- Carries a robot's elbow from its shoulder; 300 a year. Datum: shoulder axis and the robot's centre plane. The elbow axis is parallel, 580 mm away.
- Shoulder output: flange 115.9 mm across, face 143 mm from the plane, twelve M6 threads on 72 mm, 5 mm dowel. Lip seal 120 × 136 × 8 from 104 mm. A fixed ring ends at 95 mm.
- Elbow output: 87.9 mm across, face at 123 mm, twelve M5 on 48 mm, 4 mm dowel. Seal 90 × 104 × 7 from 92 mm; ring ends at 87 mm.
- Screws go in from the far side, under two caps: bores 130 and 91 mm, inner faces at 190.5 and 168.5 mm, O-rings 93 and 68 mm, four M3 on 104 and 75 mm. The caps' rims, 136 and 97 mm across, reach back to 180.2 and 158.2 mm.
- Under the screw heads lie steel clamp rings, 82.5 and 57 mm across, 3 and 2 mm thick. A plastic cable guard snaps into each web: bores 40 and 34 mm, widened to 41.6 and 35.6 mm for 2.5 mm on the flange side.
- A lip seal on each fixed ring rubs on the arm's end face, at 145 and 113 mm across.
- A 10.3 mm harness runs inside from joint to joint, with slack.
- Peak torque 459 N m at the shoulder, 204 N m at the elbow. About 24 kg beyond the elbow hangs in the centre plane.
- Hosed down; holds air at 25 mbar.

The load hangs in the centre plane while the arm runs beside it, so the arm is twisted as well as bent. A closed box suits both, and leaves the harness a sealed way through.

I make it as one hollow A356 sand casting. Drums welded to a tube would add two seams that must hold air, and a die wouldn't pay back at 300 a year. Walls are 6 mm. At mid-length the box is about 107 × 83 mm, and even the full 459 N m gives only some 10 MPa, so stiffness and casting govern.

Each end is a round drum with a machined web, 8 mm thick at the shoulder and 7 mm at the elbow, clamped to the output flange. The openings opposite are 88 and 63 mm, enough to reach every screw head. They also give the core its support. The skirts stop 0.5 mm short of the fixed rings. A ring-shaped relief takes weight out behind the shoulder and elbow seals.

The part in CadQuery (millimetres):

```python
"""Upper arm."""

from math import cos, hypot, radians, sin, tan
import cadquery as cq

UPPER_ARM = 580  # shoulder axis (J2) to elbow axis (J3)
SEAM_GAP = 0.5  # between a seam ring and the link that turns against it
DOWEL_PLAY = 0.1  # in the piece that a dowel only clocks
LEAD_IN = 0.5
EDGE = 0.3
STOCK = 4  # how far the cast bodies run on past their machined faces
PITCH = {2.5: 0.45, 3: 0.5, 4: 0.7, 5: 0.8, 6: 1}
CLEAR = {2.5: 2.9, 3: 3.4, 4: 4.5, 5: 5.5, 6: 6.6, 8: 9}
HEAD = {2.5: 4.5, 3: 5.5, 4: 7, 5: 8.5, 6: 10}
GROOVES = {1.5: (2, 1.15), 1: (1.4, 0.75)}  # width and depth for a static O-ring's cord, which they squeeze by a quarter
CORD = 1.5


def train(**t):
    """One size of drive train; the levels along its axis follow from the lengths of its parts."""
    t["gear_face"] = t["case_flange"] + t["gear_length"]
    t["link_face"] = t["gear_face"] + t["flange_height"]
    t["web_top"] = t["link_face"] + t["web"]
    t["link_pilot"] = t["body_top"] - t["seal_at"]  # a link is centred on the output flange before its seal meets the gear
    return t


SIZE_32 = train(gear=142, gear_length=42, gear_body=120, body_top=32, flange=116, flange_height=14,
                link_circle=72, link_bolts=12, link_screw=(6, 20), link_dowel=(5, 14), web=8, web_bore=40, seal=(120, 136, 8), seal_at=21,
                case_flange=4)
SIZE_25 = train(gear=110, gear_length=34, gear_body=90, body_top=26, flange=88, flange_height=11,
                link_circle=48, link_bolts=12, link_screw=(5, 16), link_dowel=(4, 12), web=7, web_bore=34, seal=(90, 104, 7), seal_at=17,
                case_flange=3)
SHOULDER = dict(train=SIZE_32, face=83, ring=(154, 12))
ELBOW = dict(train=SIZE_25, face=75, ring=(119, 12))
CAP_SKIN, CAP_SIDE, CAP_PLATE = 3.5, 3, 10
CAP_SCREW = (3, 8)
J2_DRUM = dict(module=SHOULDER, z=0, seam=77, shoulder=72, seat=180, top=194, cap=136, cap_screws=52, opening=88, relief=138)
J3_DRUM = dict(module=ELBOW, z=UPPER_ARM, seam=60, shoulder=52, seat=158, top=172, cap=97, cap_screws=37.5, opening=63, relief=100)
CATCH_BORE = (1.6, 2.5)
SPOT_FACE = 1.5  # depth of the machined seat for the link screws
UPPER_ARM_ROWS = ((4, 97, 178.5, 75, 2.3, 4, 2, 3), (70, 97, 179.5, 69.5, 2.5, 9, 4, 4), (160, 98, 180, 61, 3, 17, 8, 6), (300, 97, 180, 53.5, 3, 20, 11, 8),
                  (450, 92, 176, 52, 3, 19, 11, 8), (520, 89, 169, 53, 3, 13, 8, 6), (577, 89, 156.5, 54.3, 2.8, 5, 3, 4))
UPPER_ARM_WALL = 6
PLATE_THICK = 3


def chamfered(points):
    """A turned outline as (diameter, z); a third value chamfers that corner."""
    out = []
    for k, (d, z, *size) in enumerate(points):
        for other in (points[k - 1], points[(k + 1) % len(points)]) if size else ():
            part = size[0] / hypot((other[0] - d) / 2, other[1] - z)
            out.append((d + (other[0] - d) * part, z + (other[1] - z) * part))
        if not size:
            out.append((d, z))
    return out


def turned(points):
    """A piece turned about z."""
    return cq.Workplane("XZ").polyline([(d / 2, z) for d, z in chamfered(points)]).close().revolve(360, (0, 0), (0, 1))


def band(inner, outer, low, high):
    """A plain ring."""
    return turned([(inner, low), (outer, low), (outer, high), (inner, high)])


def drill(diameter, top, depth):
    return cq.Workplane("XY", origin=(0, 0, top)).circle(diameter / 2).extrude(-depth)


def drill_circle(radius, count, start, diameter, top, depth):
    """Holes on a hole circle."""
    return cq.Workplane("XY", origin=(0, 0, top)).polarArray(radius, start, 360, count).circle(diameter / 2).extrude(-depth)


def drilled_depth(thread, depth):
    """Depth of the core hole under a blind thread."""
    return depth + 2.5 * PITCH[thread]


def face_groove(diameter, z, cord=CORD):
    """An O-ring groove in a face that looks up."""
    width, depth = GROOVES[cord]
    return band(diameter - width, diameter + width, z - depth, z)


def along_x(body, x, z):
    """A body placed on a joint whose axis lies along x."""
    return body.val().moved(cq.Location(cq.Plane((x, 0, z), (0, 0, 1), (1, 0, 0))))


def dowel_mouth(diameter):
    return diameter + DOWEL_PLAY + 2 * EDGE


def dowel_hole(diameter, low, high):
    """The hole that a dowel enters from below, with its lead-in."""
    hole = diameter + DOWEL_PLAY
    return turned([(0, low), (dowel_mouth(diameter), low), (hole, low + EDGE), (hole, high), (0, high)])


CAP_THREAD = CAP_SCREW[1] - PLATE_THICK + 1


def section(z, inner, outer, half, taper, corner, face_crown, flank_crown):
    """A crowned, four-sided outline of eight arcs; with corners as large as its half width it is a circle."""
    depth, first, last = (outer - inner) / 2, radians(face_crown), radians(90 - flank_crown)
    p, q = tan(radians(face_crown / 2)), tan(radians(flank_crown / 2))
    cx = (depth - corner - p * (half - corner)) / (1 - p * q)
    cy = half - corner - q * cx
    quarter = [(depth, 0), *((cx + corner * cos(a), cy + corner * sin(a)) for a in (first, (first + last) / 2, last))]
    side = [*quarter, (0, half), *((-x, y) for x, y in quarter[:0:-1])]
    points = [cq.Vector(inner + depth + x, y - taper * x / depth * y / half, z) for x, y in side + [(-x, -y) for x, y in side]]
    return cq.Wire.assembleEdges([cq.Edge.makeThreePointArc(*(points[k + i] for i in (-1, 0, 1))) for k in range(0, 16, 2)])


def row_at(rows, z):
    """The section's sizes at z, on curves that pass through the rows without overshooting them."""
    rates = [[(v - u) / (b[0] - a[0]) for u, v in zip(a, b)] for a, b in zip(rows, rows[1:])]
    slopes = [rates[0], *([2 * p * q / (p + q) if p * q > 0 else 0 for p, q in zip(a, b)] for a, b in zip(rates, rates[1:])), rates[-1]]
    k = sum(z > row[0] for row in rows[1:-1])
    step = rows[k + 1][0] - rows[k][0]
    u = (z - rows[k][0]) / step
    return [(1 + 2 * u) * (1 - u) ** 2 * a + u * (1 - u) ** 2 * step * p + u * u * (3 - 2 * u) * b + u * u * (u - 1) * step * q for a, b, p, q in zip(rows[k], rows[k + 1], slopes[k], slopes[k + 1])]


def beam(rows, low, high, count, wall=0):
    sections = []
    for k in range(count):
        z, inner, outer, half, taper, corner, *crowns = row_at(rows, low + (high - low) * k / (count - 1))
        lean = hypot(1, row_at(rows, z + 1)[2] - outer)
        sections.append(section(z, inner + wall, outer - wall * lean, half - wall, taper, max(corner - wall, 4) if wall else corner, *crowns))
    return cq.Workplane(obj=cq.Solid.makeLoft(sections))


def seam_level(m):
    return m["ring"][1] + SEAM_GAP


def collar(d):
    """Diameter of the collar that centres a cap."""
    return d["cap"] - 2 * CAP_SIDE - 0.2


def drum_body(d):
    """A link's round end with the collar for its cap, with stock on both ends."""
    seam, turn = d["module"]["face"] + seam_level(d["module"]), -1 if d["z"] else 1
    seat, shoulder, top = d["seat"], d["shoulder"], d["top"] - CAP_SKIN + STOCK
    side = [(seam, d["seam"]), ((seam + seat) / 2, (d["seam"] + shoulder) / 2 + 0.8), (seat, shoulder)]
    rest = [(seat + STOCK, shoulder - 1), (seat + STOCK, collar(d) / 2 + 1.5), (top, collar(d) / 2 + 1.5), (top, 0), (seam - STOCK, 0), (seam - STOCK, d["seam"])]
    start, middle, end, *others = [(x, d["z"] - turn * r) for x, r in side + rest]
    return (
        cq.Workplane("XZ")
        .moveTo(*start)
        .threePointArc(middle, end)
        .polyline(others, includeCurrent=True)
        .close()
        .revolve(360, (0, d["z"]), (1, d["z"]))
    )


def seat_outline(t, seam):
    """The bore of a link over its joint: skirt, seal seat, land, and the pilot for the output flange."""
    seal, seal_at, body = t["seal"][1], t["seal_at"], t["gear_body"] + 3
    seal_end = seal_at + t["seal"][2]
    mouth = t["link_face"] - t["link_pilot"]
    skirt = [(t["gear"] + 1, seam), (t["gear"] + 1, seal_at), (seal, seal_at, LEAD_IN)]
    return [(0, seam), *skirt, (seal, seal_end), (body, seal_end), (body, mouth), (t["flange"], mouth, LEAD_IN), (t["flange"], t["link_face"]), (0, t["link_face"])]


def relief_outline(t, diameter):
    """The cored ring that takes the weight out of a link's wall behind the seal."""
    low, high = t["seal_at"] + t["seal"][2] + 4, t["link_face"] - t["link_pilot"]
    return [(0, low), (diameter, low, 3), (diameter, high, 3), (0, high)]


def seat_face(t):
    """Diameter of the spot face under the link screws."""
    return t["link_circle"] + HEAD[t["link_screw"][0]] + 2


def link_seat(t, seam, relief):
    """All that is cut from a link where it is screwed to a joint."""
    top = t["web_top"] + SPOT_FACE + 1
    return (
        turned(seat_outline(t, seam))
        .union(turned(relief_outline(t, relief)))
        .union(drill(t["web_bore"], top, t["web"] + SPOT_FACE + 2))
        .union(drill(seat_face(t), top, SPOT_FACE + 1))
        .union(drill(t["web_bore"] + CATCH_BORE[0], t["link_face"] + CATCH_BORE[1], CATCH_BORE[1]))
        .union(drill_circle(t["link_circle"] / 2, t["link_bolts"], 180 / t["link_bolts"], CLEAR[t["link_screw"][0]], t["web_top"], t["web"]))
        .union(dowel_hole(t["link_dowel"][0], t["link_face"], t["web_top"]).translate((t["link_circle"] / 2, 0, 0)))
    )


def cap_ring(opening):
    """Diameter of the O-ring round an opening."""
    return opening + 5


def cap_seat(opening, screws, depth):
    """Opening, O-ring groove and threads under a cap; z = 0 is the face that the cap lies on."""
    thread = CAP_SCREW[0]
    return (
        drill(opening, 0, depth)
        .union(face_groove(cap_ring(opening), 0))
        .union(drill_circle(screws, 4, 0, thread, 0, CAP_THREAD))
        .union(drill_circle(screws, 4, 0, thread - PITCH[thread], 0, drilled_depth(thread, CAP_THREAD)))
    )


def drum_room(d, wall):
    """The room between a drum's web and its cap, and the wall that the beam's room must leave round the gear and under the cap."""
    floor = d["module"]["face"] + d["module"]["train"]["web_top"] + SPOT_FACE
    ceiling, wide = d["top"] - CAP_SKIN - CAP_PLATE, 2 * (d["shoulder"] - wall)
    narrow, low = collar(d) - 2 * wall, d["seat"] - wall - 1
    room = turned([(0, floor), (wide, floor, 2), (wide, low - 3), (narrow, min(low + 1, ceiling - 1)), (narrow, ceiling), (0, ceiling)])
    keep = [band(0, 2 * d["seam"] - 1, 0, floor + 0.5), band(0, seat_reach(d) + 2 * wall + 1, low + 0.5, d["top"])]
    return along_x(room, 0, d["z"]), [along_x(k, 0, d["z"]) for k in keep]


def drum_cuts(d):
    """All that is machined from one drum, and the cored ring behind its seal."""
    t, face, seam, land = d["module"]["train"], d["module"]["face"], seam_level(d["module"]), d["top"] - CAP_SKIN
    reach, end = seat_reach(d), d["top"] + STOCK
    inner = band(0, 2 * d["seam"] + 3, face + seam - STOCK - 1, face + seam)
    outer = turned([(0, land), (collar(d), land, LEAD_IN), (collar(d), d["seat"]), (reach, d["seat"]), (reach, end), (0, end)])
    return [
        along_x(inner, 0, d["z"]),
        along_x(outer, 0, d["z"]),
        along_x(link_seat(t, seam, d["relief"]), face, d["z"]),
        along_x(cap_seat(d["opening"], d["cap_screws"], CAP_PLATE + 1), land, d["z"]),
    ]


def seat_reach(d):
    """Diameter of the milled seat that a cap's rim stands in."""
    return 2 * d["shoulder"] + 1


def upper_arm_beam():
    return beam(UPPER_ARM_ROWS, UPPER_ARM_ROWS[0][0], UPPER_ARM_ROWS[-1][0], 26)


def upper_arm_room():
    room = beam(UPPER_ARM_ROWS, J2_DRUM["seam"] / 2, UPPER_ARM - J3_DRUM["seam"] / 2, 22, UPPER_ARM_WALL)
    for d in (J2_DRUM, J3_DRUM):
        drum, keeps = drum_room(d, UPPER_ARM_WALL)
        for keep in keeps:
            room = room.cut(keep)
        room = room.union(drum)
    return room


arm = upper_arm_beam().union(drum_body(J2_DRUM)).union(drum_body(J3_DRUM)).cut(upper_arm_room())
for cut in drum_cuts(J2_DRUM) + drum_cuts(J3_DRUM):
    arm = arm.cut(cut)

result = arm
```
